Two of these, joined face to face, make the small front wheel of a robotic mower and trap its soft tyre between them. The wheel turns on a fixed stainless pin of Ø8, between a retainer and a washer 28.6 mm apart. The tyre, as moulded, has a bore of Ø64.4 and 28 width, with a rib in the middle 3 wide that comes in to Ø61.6; it should be stretched by 2 to 3 %. Each wheel carries 130 N in a bump and rolls at 0.4 m/s through wet grass and grit, without grease. The yearly need is 200,000, and a single tool should serve for both halves.

The bore is its own bearing, so the material must run dry on stainless: PA6. The pressure would be 130 / (8 × 27.4) = 0.6 MPa over the whole width, but the draft lets a new wheel bear only near its middle. If 8 mm carry, it is 130 / (8 × 8) = 2 MPa, which is still low for PA6. The bore starts at Ø8.24 and opens slightly outward as draft. A hub 14 mm long would leave 0.6 mm of end play for the pair while it is dry. That is too little: soaked through, PA6 grows by about 2.5 %, or 0.7 mm over 28, and the wheel would jam. So the hub's outer end lies 13.7 mm from the joint, which makes the pair 27.4 mm wide. The weld's melt, 0.25 mm² of ridge spread over the rim's 1.65 mm, can add 0.15 mm; the pair still has at least 1 mm of play dry and 0.3 mm soaked.

The rim is Ø66 and stretches the tyre by 2.5 %. Next to the joint it steps down to Ø63 over 1.5 mm, so two halves form a groove for the tyre's rib.

The outer side is a closed disc of about 2.4 mm, which keeps grass from packing in. Behind it six ribs, 1.2 mm at their edge, tie hub to rim. They stop 0.5 mm short of the joint, so only hub and rim meet there and are welded by ultrasound. Flat on flat would give no reliable weld in PA6, so both faces have a pointed ridge to melt, 0.5 mm high and 1 mm wide at its foot, only in the two quarters that hold the pegs (0 to 90° and 180 to 270°), so that each ridge meets a flat face on the twin. The ridges stop 2° short of each quarter's ends, to clear the twin's, and the hub's lies away from the bore, to keep melt out of the bearing.

Two pegs and two sockets lie as mirror images, so a half turned over fits its twin and one mould makes both.

CAD program (CadQuery, mm):

```python
"""Caster wheel half. Two of these, welded face to face, make a wheel and trap its tyre."""

import math
import cadquery as cq

STEM_D = 8
CASTER_W = 28


def polar(radius, angle):
    return radius * math.cos(math.radians(angle)), radius * math.sin(math.radians(angle))


def lean(height, angle):
    return height * math.tan(math.radians(angle))


def turned(profile, at=(0, 0), sweep=360):
    """A solid of revolution about an upright axis, from (radius, z) corners."""
    return cq.Workplane("XZ", origin=(*at, 0)).polyline(profile).close().revolve(sweep, (0, 0, 0), (0, 1, 0))


def post(at, root, tip, d, draft=0.75):
    """An upright round post, d across at its tip and wider at its root."""
    return turned([(0, root), (d / 2 + lean(abs(tip - root), draft), root), (d / 2, tip), (0, tip)], at)


def rib(a, b, root, tip, thick=1.4, draft=0.7):
    """An upright rib from a to b, thick at its tip."""
    run = cq.Vector(b[0] - a[0], b[1] - a[1], 0)
    grow = lean(root - tip, draft)
    plane = cq.Plane(((a[0] + b[0]) / 2, (a[1] + b[1]) / 2, root), run, (0, 0, -1))
    return cq.Workplane(plane).rect(run.Length + 2 * grow, thick + 2 * grow).extrude(root - tip, taper=draft)


def sleeve(at, root, tip, outer, inner, draft=0.75):
    """A ring wall of the given radii at its tip."""
    g = lean(abs(tip - root), draft)
    return turned([(inner - g, root), (outer + g, root), (outer, tip), (inner, tip)], at)


def ridge(radius, start, sweep):
    """A pointed ridge on the joint, 0.5 high and 1 wide at its foot, that melts in the weld."""
    section = [(radius + out, z) for out, z in ((0.6, 0.1), (0, -0.5), (-0.6, 0.1))]
    return turned(section, sweep=sweep).rotate((0, 0, 0), (0, 0, 1), start)


side, hub = CASTER_W / 2, STEM_D / 2 + 0.12
end = side - 0.3  # the hub's outer end, with room for wet PA6 to swell
half = turned([
    (hub, 0), (hub + 2.4, 0), (hub + 2.7, side - 3), (29.6, side - 3), (29.8, 0), (31.45, 0), (31.5, 1.5), (33, 1.5),
    (32.8, side - 0.6), (15.6, side - 0.6), (15.2, side - 1.3), (14.8, side - 0.6),
    (7, end - 0.3), (6.8, end), (hub + 0.4, end), (hub + 0.12, end - 0.4),
])
for a in range(0, 360, 60):
    half = half.union(rib(polar(6, a), polar(30.4, a), side - 2, 0.5, 1.2))
for a in (30, 210):  # each peg finds a socket in the other half
    half = half.union(post(polar(20, a), side - 2, -2.5, 2.4))
    half = half.union(sleeve(polar(20, -a), side - 2, 0, 2.7, 1.35, 0.6))
for a in (0, 180):  # ridges on hub and rim, in the pegs' quarters: each meets a flat face of the other half
    for r in (hub + 1.6, 30.5):
        half = half.union(ridge(r, a + 2, 86))

result = half
```
